In a wheel hub motor the wound stator stands still on a fixed axle, and this part joins the two. Distances run along the axle from the stator's middle plane, outboard positive. The stator is 30 mm long with a 56 mm bore; its yoke is solid out to 66 mm diameter, where the winding begins. The axle's seat is 24.04 mm in diameter, to press into a 24 mm bore, and ends inboard at a 28 mm collar, whose face is at -8 mm. A bearing begins at 24 mm. An 8 mm wide key lies from -2 to 16 mm and stands 3 mm proud of the seat. Motor leads leave a window in the collar between -22.5 and -9.5 mm and run outward to the winding. Peak torque is 11 N m, and the winding's heat has to reach the axle. 400 are made a year.

Heat and torque both pass through this part, so I make it solid in 6061 aluminium, turned from bar. Bore and stator seat are cut in one chucking and run true to each other, which keeps the motor's air gap even.

The seat is 55.9 mm, leaving 0.1 mm on diameter for adhesive. A flange of 60 × 2 mm stops the stator endwise and stays on the yoke, clear of the winding.

Inboard, a recess 46 mm wide and 7 mm deep lets the carrier pass over the collar and bear on its face. The 9 mm gap around the collar keeps the leads' window uncovered.

Outboard, a 36 mm neck lengthens the press fit to 30 mm and ends 2 mm short of the bearing. The broached keyway leaves 2.2 mm of wall at its corners. The key carries 11 N m / 12 mm = 917 N, about 31 MPa on its straight flank.

The part in FreeCAD (millimetres):

```python
"""Stator carrier."""

from math import hypot
import FreeCAD as App
import Part
from FreeCAD import Vector

LEAD_IN = 0.5
STATOR_BORE = 56
STACK = 30
COLLAR_END = -8
STATOR_SEAT_D = 24
KEY = 8
KEYWAY_TOP = 15.3
GLUE_GAP = 0.1
FLANGE_D, FLANGE_T, RECESS_D = 60, 2, 46  # stator carrier
NECK_D, NECK_END = 36, 22
STATOR_CARRIER_OUTSIDE = [(RECESS_D / 2, -STACK / 2), ((STATOR_BORE - GLUE_GAP) / 2, -STACK / 2, LEAD_IN), ((STATOR_BORE - GLUE_GAP) / 2, STACK / 2), (FLANGE_D / 2, STACK / 2), (FLANGE_D / 2, STACK / 2 + FLANGE_T)]
STATOR_CARRIER_NECK = [(NECK_D / 2, NECK_END), (NECK_D / 2, STACK / 2 + FLANGE_T), (FLANGE_D / 2, STACK / 2 + FLANGE_T)]
STATOR_CARRIER_INSIDE = [(RECESS_D / 2, -STACK / 2), (RECESS_D / 2, COLLAR_END), (STATOR_SEAT_D / 2, COLLAR_END, LEAD_IN), (STATOR_SEAT_D / 2, NECK_END)]


def chamfered(outline):
    """The corners of a turned outline, with each chamfer put in."""
    corners = []
    for k, (r, z, *size) in enumerate(outline):
        for other in (outline[k - 1], outline[k + 1]) if size else ():
            part = size[0] / hypot(other[0] - r, other[1] - z)
            corners.append((r + (other[0] - r) * part, z + (other[1] - z) * part))
        if not size:
            corners.append((r, z))
    return corners


def half_section(*runs):
    """The face to revolve about z, from runs of corners that follow each other round it."""
    corners = list(dict.fromkeys(corner for run in runs for corner in run))
    points = [Vector(r, 0, z) for r, z in corners]
    return Part.Face(Part.makePolygon(points + points[:1]))


section = half_section(chamfered(STATOR_CARRIER_OUTSIDE), STATOR_CARRIER_NECK[::-1], chamfered(STATOR_CARRIER_INSIDE)[::-1])
part = section.revolve(Vector(0, 0, 0), Vector(0, 0, 1), 360)
keyway = Part.makeBox(KEYWAY_TOP, KEY, 2 * STACK, Vector(0, -KEY / 2, -STACK))

result = part.cut(keyway)
Part.show(result)
```
